Two parallel beams carry the cabin of an unmanned hover craft and join its front and rear trusses. Please design the beam; we need six a year.

Measure from the front end, on the centre line. The beam is 2,180 mm long. At each end a plug 31.4 mm wide and 110.8 mm high enters by 90 mm. It wants 0.6 mm of play across and 1.2 mm in height. Two 11 mm fit bolts pass crosswise through beam and plug, 60 mm from the end, 40 mm above and below the centre line. On top, an instrument tray needs two rivet nuts with 9 mm bodies, at 760 and 920 mm.

Posts, floor bearers and landing gear are welded on along the way. Full lift bends each beam by up to 2.25 kN m in the upright plane. Use is dry.

The plugs ask for a hollow section of 32 × 112 mm inside, so only the wall is free. Much is to be welded on, so I take 6061-T6 tube, which I count at 110 MPa yield beside welds.

With a 2 mm wall the stress would be 2.25 kN m / 16,100 mm³ = 140 MPa, which fails. A 4 mm wall makes the tube 40 × 120 mm and gives 2.25 kN m / 33,600 mm³ = 67 MPa. That is 1 MPa over my limit of 0.6 of yield, which I accept. The 9 mm holes in the top raise it to about 74 MPa in the net section, so no weld on the top wall may come close to them.

The tube is sawn square at both ends. The 11 mm bolt holes are reamed together with the plugs after welding, because the heat would move them. Paint comes last.

The part in CadQuery (millimetres):

```python
"""Keel."""

import cadquery as cq

KEEL_TUBE = (40, 120, 4)
ROOT_X = 1090
ROOT_BOLT_X = 60
ROOT_BOLT_Z = 40
ROOT_HOLE = 11
TRAY_NUT = (9, 1.5, 13, 6, 10, 16.5)
TRAY_X = -250
MOUNT_X = 80

width, depth, wall = KEEL_TUBE

tube = (
    cq.Workplane("YZ")
    .rect(width, depth)
    .rect(width - 2 * wall, depth - 2 * wall)
    .extrude(2 * ROOT_X)
)

# Holes through both side walls
root_holes = (
    cq.Workplane("XZ", origin=(ROOT_X, 0, 0))
    .rarray(2 * (ROOT_X - ROOT_BOLT_X), 2 * ROOT_BOLT_Z, 2, 2)
    .circle(ROOT_HOLE / 2)
    .extrude(width / 2, both=True)
)

# Tray nut holes in the top wall
tray_holes = (
    cq.Workplane("XY", origin=(ROOT_X + TRAY_X, 0, depth / 2))
    .rarray(2 * MOUNT_X, 1, 2, 1)
    .circle(TRAY_NUT[0] / 2)
    .extrude(-5)
)

result = tube.cut(root_holes).cut(tray_holes)
```
